Design the pin on which a drone's rear arm folds. It stays fixed in a steel plate on the hull while the arm turns, and the motor's leads run through it. Distances are along the axis from the plate's back.

- Plate: a 4.5 mm bore. The cam faces round it rise to 3.26 mm at a radius of 2.48 mm.
- A sliding cam with a 5 mm bore moves on the pin. Behind it a coil spring, 5.1 mm inside and 7.7 outside, pushes outward with 89 N and must end at 16.04 mm.
- The arm closes round the pin in two halves. Its rib, 1.4 mm thick with a 5.04 mm hole, lies from 17.04 to 18.44 mm and must be held both ways.
- Leads: a bundle in a sleeve 2.96 mm across.
- A hard landing puts about 230 N across the pin at the rib.
- Greased, outdoors; 50,000 a year.

The leads fix the bore at 3 mm, and the plate's hole fixes the outside at its root, so the steel has to do the rest. The landing bends the pin by 230 × 14.5 = 3.3 N m where it leaves the plate. A 4.53 mm tube with a 3 mm bore has a section modulus of 7.4 mm³, which gives about 450 MPa. Quenched and tempered 42CrMo4 bar carries that and can still be turned.

The root is 0.03 mm over the plate's bore and is pressed in, up to a shoulder at 3.26 mm. From there the shank is 4.96 mm, so the cam slides with 0.04 mm of play. A 7.8 mm collar takes the spring at 16.04 mm. Behind it a neck 1.6 mm wide and a 7 mm head trap the arm's rib with 0.1 mm on each side.

Both ends of the bore have 0.25 mm chamfers, which spare the sleeve. A phosphate coat holds the grease.

The part in CadQuery (millimetres):

```python
"""Rear pin. z runs outward along its axis; the plate's back is at z = -2.9."""

import math
import cadquery as cq


def tan(degrees):
    return math.tan(math.radians(degrees))


def polar(r, degrees):
    return r * math.cos(math.radians(degrees)), r * math.sin(math.radians(degrees))


PLATE_FACE = -1.4
PLATE = 1.5
CAM_D = 10
CAM_BACK = 4
NOSE_R = 0.6
PIN_D, PIN_SEAT, COLLAR_D, PIN_BORE, BORE_EDGE = 4.96, 4.5, 7.8, 3, 0.25
FOLD_SPRING = dict(wire=1.3, outer=7.7, active_coils=3, free_length=12.1, fitted_length=9.7)  # 89 N as fitted
REAR_VALLEY = -0.8
REAR_SLOPE = 25
REAR_SHORT = 4.5


def ridge_rest(d, slope, short):
    """How high over a groove's bottom the ridge lies on its flank."""
    return round(tan(slope) * polar(d / 2, short)[1] + NOSE_R * (math.hypot(1, tan(slope)) - 1), 2)


REAR_CAM_Z = REAR_VALLEY + ridge_rest(CAM_D, REAR_SLOPE, REAR_SHORT)
REAR_COLLAR = REAR_CAM_Z + CAM_BACK + FOLD_SPRING["fitted_length"]


def rear_pin_profile():
    foot, seat, step, c = PLATE_FACE - PLATE, PIN_SEAT / 2 + 0.015, REAR_VALLEY + round(PIN_D / 2 * tan(REAR_SLOPE), 2), REAR_COLLAR
    r = PIN_BORE / 2
    return [(r + BORE_EDGE, foot), (seat - 0.3, foot), (seat, foot + 0.3), (seat, step), (PIN_D / 2, step), (PIN_D / 2, c), (COLLAR_D / 2, c),
            (COLLAR_D / 2, c + 0.9), (PIN_D / 2, c + 0.9),
            (PIN_D / 2, c + 2.5), (3.5, c + 2.5), (3.5, c + 3.2), (r + BORE_EDGE, c + 3.2), (r, c + 3.2 - BORE_EDGE), (r, foot + BORE_EDGE)]


profile = rear_pin_profile()

result = cq.Workplane("XZ").polyline(profile).close().revolve(360, (0, 0), (0, 1))
```
